The bending axis of a prosthetic wrist needs its pin. Positions are along that axis, from the middle of the wrist.

One side has a lug bored Ø6 from 14.5 to 19 mm. The other has a cheek bored Ø6 from -14.5 to -18.5 mm; its remaining floor is 1.9 mm thick and has a 3.2 mm hole on the axis. Between them the hand swings through 120 degrees on two plain bushes, 6 mm bore and 4 mm long, whose outer ends lie at plus and minus 14.4 mm. Outside the lug, a flat 1.5 mm catch parks against the pin's end, 4.5 mm from the axis.

With the wrist locked, the bush next to the cheek carries up to 500 N. The pin must come out for service from the lug's side. Sweat and hand-washing are normal. Grams count. We build 300 a year.

Sweat rules out plain steel, and 303 turns and taps easily on the bar. The shank is Ø5.96, a running fit in the bushes, and 37.5 mm long, so it reaches from the lug's outer face to the floor of the cheek's bore.

A Ø9 head, 2 mm high, stops it on the lug and is the rest for the catch. Its 2.5 mm hexagon socket holds the pin while a screw is tightened through the cheek into the M3 thread at the far end, 7 mm deep.

500 N in the middle of the bush, 4.1 mm from the middle of its seat, gives 2,050 N mm. On the threaded section's 19.5 mm³ that is 105 MPa, so the core can go. A 2.4 mm hole right through saves about 1 g.

The model, in FreeCAD:

```python
"""Wrist pivot. z runs from under the head, at 19 mm from the middle of the wrist, toward the cheek."""

import FreeCAD as App
import Part
from FreeCAD import Vector
import math

PZ = Vector(0, 0, 1)
NZ = Vector(0, 0, -1)
RUN = 0.04
PITCH = {1.6: 0.35, 2: 0.4, 2.5: 0.45, 3: 0.5, 4: 0.7}  # ISO 261, coarse
BODY_HALF = 19
PIVOT_D = 6
PIVOT_END = -18.5
PIVOT_LENGTH = BODY_HALF - PIVOT_END
HEAD_D = 9
HEAD_HEIGHT = 2
EDGE = 0.3
KEY_AF = 2.5
KEY_DEPTH = 1.2


def pilot(d, depth):
    """Diameter and depth of the drill that goes before a tap."""
    return round(d - PITCH[d], 2), depth + 2 * PITCH[d]


def turn(points):
    """Solid of revolution about z from points (radius, z)."""
    outline = [Vector(r, 0, z) for r, z in points]
    half = Part.Face(Part.makePolygon(outline + outline[:1]))
    return half.revolve(Vector(0, 0, 0), PZ, 360)


def key_socket(z, af, depth):
    r = af / 2 / math.cos(math.radians(30))
    corners = [
        Vector(r * math.cos(math.radians(60 * k)), r * math.sin(math.radians(60 * k)), z)
        for k in range(6)
    ]
    hexagon = Part.Face(Part.makePolygon(corners + corners[:1]))
    return hexagon.extrude(PZ * depth)


head_r = HEAD_D / 2
pivot_r = (PIVOT_D - RUN) / 2

pin = turn([
    (0, -HEAD_HEIGHT),
    (head_r - EDGE, -HEAD_HEIGHT),
    (head_r, -HEAD_HEIGHT + EDGE),
    (head_r, -EDGE),
    (head_r - EDGE, 0),
    (pivot_r, 0),
    (pivot_r, PIVOT_LENGTH - EDGE),
    (pivot_r - EDGE, PIVOT_LENGTH),
    (0, PIVOT_LENGTH),
])
pin = pin.cut(key_socket(-HEAD_HEIGHT, KEY_AF, KEY_DEPTH))

holes = [
    (3, 7),  # blind tap
    pilot(3, 7),
    (2.4, PIVOT_LENGTH + HEAD_HEIGHT),  # hollow
]
for d, depth in holes:
    pin = pin.cut(Part.makeCylinder(d / 2, depth, Vector(0, 0, PIVOT_LENGTH), NZ))

result = pin.removeSplitter()
Part.show(result)
```
